Please design the front half of the top cover of a low factory vehicle. Coordinates: x rearward and y sideways from the middle, z up from the floor.

It lies on a shell whose top is at z = 192 and about 926 x 626 mm over the whole vehicle, with rounded ends. Four posts take M5 screws at (-392, ±115) and (-190, ±287). A matching rear half meets it at x = 0.

Below it, a gearbox stand reaches z = 208 at x = -290, near the middle. A deck comes down from above to z = 252. At the height of the cover's top its lift moves behind x = -210, within y = ±180. The lift's rod also runs forward under the cover, at y = -96 to -81: at its highest, its upper edge is at z = 195 at x = -250 and falls forward by 24°. Fixed posts beside the lift reach x = -240, y = ±201 and z = 219, with screw heads out to y = ±207 below z = 203. Fingers need 25 mm wherever something moves.

Each wheel has an arched cover of 117 mm radius about x = 0, z = 100, from y = ±272 outward. Coolant drips on everything. 200 a year.

At 200 a year a large thin cover suits vacuum forming: 3 mm ABS over one simple mould, then routed. ABS takes coolant drips and needs no frame of its own.

Height is the tight point. The gearbox stand reaches 208 mm and the deck comes down to 252. A raised middle with its top at 222 mm leaves 11 mm over the stand and 30 mm under the deck, enough for fingers. Its sides slope by 20° and its upper edge has a 7 mm radius, so the sheet draws without thinning badly and leaves the mould freely.

Round the raised part runs a flat rim on the shell, with four 5.5 mm holes for the posts' screws.

The opening for the lift starts at x = -260 and is 416 mm wide, with 40 mm corners. That clears the fixed posts and keeps 28 mm beside the moving parts. In front the lift's rod sets the edge: it comes within 25.6 mm. From an edge at x = -250 it would be only 21.5 mm away, 3.5 mm less than fingers need. The corners are this round so that the cut stays on the flat top, clear of the rounded upper edge. Notches in both sides let the wheel covers through. The lid ends 1.5 mm short of the middle, half of the gap to its neighbour.

The part in CadQuery (millimetres):

```python
"""Front lid."""

import math
import cadquery as cq

SIDES = (-1, 1)  # left, right; or front, rear
CLEAR = {3: 3.4, 4: 4.5, 5: 5.5, 6: 6.6, 8: 9, 10: 11}  # clearance holes
BASE_L, BASE_W, END_R, CORNER_R = 950, 650, 620, 90
WHEEL_D = 200
AXLE_Z = WHEEL_D / 2
SKIN = 3
SHELL_TOP = 192
ARCH_R = 118
LID_INSET, LID_DRAFT, LID_EDGE_R, LID_GAP = 15, 20, 7, 3
LID_TOP = 222
COLLAR = [(-400, 65), (-245, 228), (-125, 245), (-75, 262)]  # foot of the raised middle of the front lid
HATCH_X, HATCH_Y, HATCH_R = (-260, 218), 208, 40  # the lift rises through this opening; fingers need 25 to its edge (ISO 13854), and the rod leaves 25.6 in front
FENDER_IN = 272
PILLARS = [(-x, s * y) for x, y in ((392, 115), (190, 287)) for s in SIDES]  # the posts that take the screws


def level(z):
    return cq.Workplane("XY", origin=(0, 0, z))


def barrel(length, width, end_r, corner_r, height):
    """Straight sides between two arcs."""
    x = length / 2 - end_r + math.sqrt(end_r**2 - width**2 / 4)
    return (
        level(SHELL_TOP)
        .moveTo(x, -width / 2)
        .threePointArc((length / 2, 0), (x, width / 2))
        .lineTo(-x, width / 2)
        .threePointArc((-length / 2, 0), (-x, -width / 2))
        .close()
        .extrude(height)
        .edges("|Z")
        .fillet(corner_r)
    )


def plan(inset, height):
    return barrel(BASE_L - 2 * inset, BASE_W - 2 * inset, END_R - inset, CORNER_R - inset, height)


def crown(wall=0, below=0):
    """The raised body of the lid; with a wall, the room inside it."""
    past = -8
    z = SHELL_TOP - below
    half = [*COLLAR, (past, COLLAR[-1][1])]
    points = [(x, -y, z) for x, y in half] + [(x, y, z) for x, y in half[::-1]]
    foot = cq.Wire.makePolygon(points, close=True)
    foot = foot.fillet2D(24, foot.Vertices())
    slope = math.radians(LID_DRAFT)
    body = level(z).add(foot).toPending()
    if wall:
        body = body.offset2D(below * math.tan(slope) - wall / math.cos(slope))
    return (
        body.extrude(LID_TOP - wall - z, taper=LID_DRAFT)
        .faces(">Z")
        .edges()
        .fillet(LID_EDGE_R - wall)
    )


outer, room = crown(), crown(SKIN, 1)

part = outer.union(plan(LID_INSET - 1, SKIN))
collar_edges = part.faces("|Z").faces(">Z[1]").val().innerWires()[0].Edges()
part = part.newObject(collar_edges).fillet(SKIN).cut(room)

# the middle seam
rear = level(SHELL_TOP).box(BASE_L, 2 * BASE_W, 100, centered=(False, True, True))
part = part.cut(rear.translate((-LID_GAP / 2, 0, 0)))

hatch = (
    level(SHELL_TOP)
    .center(sum(HATCH_X) / 2, 0)
    .rect(HATCH_X[1] - HATCH_X[0], 2 * HATCH_Y)
    .extrude(40)
    .edges("|Z")
    .fillet(HATCH_R)
)
part = part.cut(hatch)

notch_half = math.sqrt(ARCH_R**2 - (SHELL_TOP - AXLE_Z) ** 2)
notch_in, notch_out = FENDER_IN - 2, BASE_W / 2 + 5
for s in SIDES:
    fender_notch = (
        level(SHELL_TOP)
        .center(0, s * (notch_in + notch_out) / 2)
        .rect(2 * notch_half, notch_out - notch_in)
        .extrude(40)
        .edges("|Z")
        .fillet(5)
    )
    part = part.cut(fender_notch)

screws = level(SHELL_TOP - 5).pushPoints(PILLARS).circle(CLEAR[5] / 2).extrude(45)
result = part.cut(screws)
```
